This rod carries the force of a 20 mm bore air cylinder to the customer's load. Positions start at the shoulder against which the piston is clamped; forward is outward.

- Behind: a piston with a 6 H7 hole, a 6 × 1 O-ring at 1.7 to 3 mm, then an M6 × 0.75 nut threaded from 4 to 11.5 mm. Clamp: 3.3 kN.
- In front: a rubber pad whose snap bead, 9.1 mm inside and 0.7 mm thick, sits at the shoulder.
- Guide: 10 H8. With the rod drawn in, its seal ends at 42.2 mm and the body's face is at 45.5 mm.
- Customer's end: M8 × 1.25 with at least 10 mm of full thread, held by an 8 mm spanner outside the body.
- The seal is slid on over this end.
- 314 N push, 236 N pull, end blows of up to 1.1 kN; exposed to damp air.
- 20,000 a year.

Damp air and a sliding seal call for a smooth surface that does not rust: stainless 304, turned and threaded at both ends, with the shank ground centreless to 9.95 mm.

The tail is 5.97 mm in diameter and 11.2 mm long, so it ends 0.3 mm inside the nut. Only its last 7.5 mm is threaded, which leaves the O-ring a plain surface. The clamp puts 3,300 N on 22 mm² of thread section, or 150 MPa. A neck 9 mm in diameter and 0.8 mm wide takes the pad's bead.

The front end is 14 mm long, with 12 mm of M8 thread. The flats are 7.9 mm apart and start 46 mm from the shoulder, just outside the body. Their ramps begin at 44.6 mm, beyond the seal, so no flat passes under it in service. These ramps and the cone behind the thread slope at 30° and lift the seal onto the shank in assembly.

CAD program (CadQuery, mm):

```python
"""Rod. Origin at the shoulder, between the front bumper's neck and the threaded tail."""

from math import radians, tan
import cadquery as cq

STROKE = 30
ROD_D = 10
CHAMFER = 0.3
EDGE_BREAK = 0.2
BODY_L = 31.5 + STROKE
REAR_WALL = 3.5
BUMPER_T = 2.5
BUMPER_PROUD = 1  # of the nearest metal that could strike
NECK_D = 9
NECK_W = 0.8
PISTON_L = 5
PISTON_HOLE_D = 6  # H7
RECESS_DEPTH = 1
SOCKET_DEPTH = 1
MAGNET_T = 4
MAGNET_PLAY = 0.2  # the hub, not the magnet, takes the clamping
STUD_L = BUMPER_T - BUMPER_PROUD
FLANGE_T = 1.8
HUB_L = MAGNET_T + MAGNET_PLAY + SOCKET_DEPTH
SPACER_L = STUD_L + FLANGE_T + HUB_L
SPACER_Z = REAR_WALL + BUMPER_PROUD
PISTON_Z = SPACER_Z + SPACER_L - SOCKET_DEPTH
SHOULDER_Z = PISTON_Z + PISTON_L - RECESS_DEPTH
SHANK_D = ROD_D - 0.05
ROD_OUT = 18.5  # tip to front face, drawn in
ROD_L = BODY_L + ROD_OUT - SHOULDER_Z
THREAD_D = 8
ROD_END_L = 14
TIP_CHAMFER = 0.8
RAMP_ANGLE = 30
RAMP_L = (SHANK_D - THREAD_D) / 2 / tan(radians(RAMP_ANGLE))
FLATS_AF, FLATS_L = 7.9, 4  # for an 8 mm spanner
FLATS_LEDGE = 0.2  # behind each flat; from it a ramp carries the rod seal up onto the shank
TAIL_D, TAIL_L = PISTON_HOLE_D - 0.03, SHOULDER_Z - SPACER_Z - CHAMFER  # also the thread's 6g crests
TAIL_CHAMFER = 0.5

rod_end = ROD_L - ROD_END_L
flat, flat_end = FLATS_AF / 2, rod_end - FLATS_L
ramp_x = flat + FLATS_LEDGE

rod = (
    cq.Workplane("XZ")
    .polyline([
        (0, 0), (NECK_D / 2, 0), (NECK_D / 2, NECK_W),
        (SHANK_D / 2 - EDGE_BREAK, NECK_W), (SHANK_D / 2, NECK_W + EDGE_BREAK),
        (SHANK_D / 2, rod_end - RAMP_L), (THREAD_D / 2, rod_end), (THREAD_D / 2, ROD_L), (0, ROD_L),
    ])
    .close()
    .revolve(360, (0, 0), (0, 1))
    .union(cq.Workplane("XY").circle(TAIL_D / 2).extrude(-TAIL_L))
    .faces(">Z").edges().chamfer(TIP_CHAMFER)
    .faces("<Z").edges().chamfer(TAIL_CHAMFER)
)

# Spanner flats and their ramps
flats = (
    cq.Workplane("XZ")
    .polyline([
        (flat, rod_end), (flat, flat_end), (ramp_x, flat_end),
        (ROD_D, flat_end - (ROD_D - ramp_x) / tan(radians(RAMP_ANGLE))), (ROD_D, rod_end),
    ])
    .close()
    .extrude(ROD_D, both=True)
)

result = rod.cut(flats).cut(flats.mirror("YZ"))
```
